Seal the lid of the tower's bag chamber, please. The chamber's mouth is 108.4 × 153.4 mm with corners of radius 22.2, and a flat land surrounds it. The lid's inner flange, centred over the mouth, is 119 × 164 mm with corners of radius 27.5. With the lid shut the two faces lie 1.5 mm apart. Along one long side, the hinge's, four ribs stand 1.1 mm down from the flange and reach 0.5 mm in from its edge.

The chamber is pulled 20 kPa below atmosphere for some seconds at each emptying, which presses the lid down with about 350 N. Between times only the lid's own weight acts. The seal must stay with the lid when it opens, and fine dust may settle on the land. We need 50,000 a year.

With only the lid's weight to start the seal, the material has to give way easily, so it's foam, glued to the lid's flange. Suction then does the pressing.

The ring follows the flange's outer edge and is 5 mm wide, which leaves its inner edge 0.3 mm back from the mouth: nothing hangs into the opening where a bag could catch it. Over a length of about 500 mm that width gives 2,500 mm², or 2,400 with the hinge side cut back, so 350 N makes 0.15 MPa. A narrower ring would be crushed harder at each emptying. On the hinge side the full width would run 0.5 mm into the four ribs. The straight of that side is therefore cut back by 1 mm on the outside, to a width of 4 mm, and clears them by 0.5 mm.

It's 2 mm thick for a gap of 1.5, a squeeze of a quarter, which also takes up small unevenness and dust. The lid's weight alone doesn't reach that: a soft closed-cell foam needs some 15 to 35 kPa for a quarter, or 35 to 85 N on this ring, and the lid weighs little more than 1 N. Between emptyings it therefore rests a little high at the front and doesn't seal there; a suction of 2 to 5 kPa draws it down to the 1.5 mm. At the full 20 kPa the foam is squeezed further, as nothing else stops the lid. The shape is flat with plain edges, so a steel-rule die cuts it from sheet in one stroke.

The part in build123d (millimetres):

```python
"""Lid gasket. The mouth's centre is at x = 227, y = -15.5, and the hinge side at +x; z = 0 is the face toward the land."""

from build123d import *

DRAFT = 0.6
TUB = (170, 284, -95, 64)
TUB_CORNER = 25


def oblong(x0, x1, y0, y1, r=0):
    with BuildSketch() as sketch:
        with Locations(((x0 + x1) / 2, (y0 + y1) / 2)):
            RectangleRounded(abs(x1 - x0), abs(y1 - y0), r) if r else Rectangle(abs(x1 - x0), abs(y1 - y0))
    return sketch.sketch


def wider(box, by):
    return box[0] - by, box[1] + by, box[2] - by, box[3] + by


def prism(outline, start, end, on=Plane.XY, draft=DRAFT):
    """The outline at start, extruded to end and narrowing by the draft."""
    way, solids = on.z_dir * (end - start), []
    for face in outline.faces():
        solid = Solid.extrude(on.offset(start) * face, way)
        if draft:
            walls = [f for f in solid.faces() if abs(f.normal_at().dot(on.z_dir)) < 1e-6]
            solid = solid.draft(walls, Plane(on.offset(start).origin, z_dir=way), draft)
        solids.append(solid)
    return Part(solids)


def pad(outline, start, end, on=Plane.XY, draft=DRAFT):
    add(prism(outline, start, end, on, draft))


def plate(outline, start, end, on=Plane.XY):
    pad(outline, start, end, on, 0)


def tub_outline(by=0):
    return oblong(*wider(TUB, by), TUB_CORNER + by)


with BuildPart() as part:
    rib_room = oblong(TUB[1] + 1.5, TUB[1] + 4, TUB[2], TUB[3])  # the hinge's ribs reach in to TUB[1] + 2
    plate(tub_outline(2.5) - tub_outline(-2.5) - rib_room, 0, 2)  # squeezed to 1.5

result = part.part
```
